Inside a thermal cycler's lid, a screw moves this carriage down by up to 12 mm. It presses a 105 °C plate on the tube caps through four springs. Datum: the screw's axis and the underside of the nut's flange.

- **Nut:** brass, 19.6 mm flange, knurled 14.08 mm shank reaching 5.5 mm down. It must not turn in the carriage.
- **Plate:** hangs from four shoulder screws at 46 mm to the sides and 26 mm fore and aft. Their shoulders are 5 mm across and 10 mm long, with 1 mm washers under the heads. The plate must float by 6 mm.
- **Springs:** 13.6 mm outside, round the shoulders. Together with the plate's posts, which meet the carriage at full float, they push up with 300 N at worst.
- **Guide:** slots 20.4 mm wide at the narrowest, in walls 69 to 71 mm to each side. They take the 0.35 N m of the screw, and their floors end the stroke.

Room: 137 x 88 mm between the walls, 155 mm through the slots. Yearly volume 3,000.

All its neighbours can be met by one flat plate, so it is laser-cut from aluminium 6061-T6, and only the nut's 14 mm seat is reamed.

The shoulder screws set the thickness: 10 mm, less 6 mm of float and a 1 mm washer, leaves 3 mm. That is strong enough. Across the nut's hole, half the load bends it to 150 N x 46 mm / (54 x 3² / 6 mm³) = 85 MPa, well below the alloy's yield.

The nut's flange lies on top, so the springs press the carriage against it and the press fit only has to stop the nut turning and lift the carriage and plate.

The body is 108 x 68 mm. That leaves 8 mm from each shoulder screw's axis to the edges, enough to cover the springs fully. The 5.3 mm holes let the shoulders slide.

Two arms, 20 mm wide and 148 mm from tip to tip, pass 3 mm beyond the slotted walls. At that distance 0.35 N m presses on each slot with only 350 / 140 = 2.5 N.

The model, in CadQuery:

```python
"""Carriage. Its underside is z = 0; the nut's flange, the datum for heights, rests on its top at z = 3."""

import cadquery as cq

SIDES = (-1, 1)


def pairs(x, *others):
    """Places left and right of the middle."""
    return [(s * x, other) for other in others for s in SIDES]


CARRIAGE, CARRIAGE_T, ARM, POSTS = (108, 68), 3, (148, 20), pairs(46, -26, 26)
SHOULDER_D = 5
NUT_D = 14

carriage = (
    cq.Workplane("XY")
    .rect(*CARRIAGE)
    .extrude(CARRIAGE_T)
    .union(cq.Workplane("XY").rect(*ARM).extrude(CARRIAGE_T))
    .edges("|Z")
    .fillet(2)
    .faces(">Z")
    .workplane()
    .hole(NUT_D)
    .pushPoints(POSTS)
    .hole(SHOULDER_D + 2 * 0.15)
)

result = carriage
```
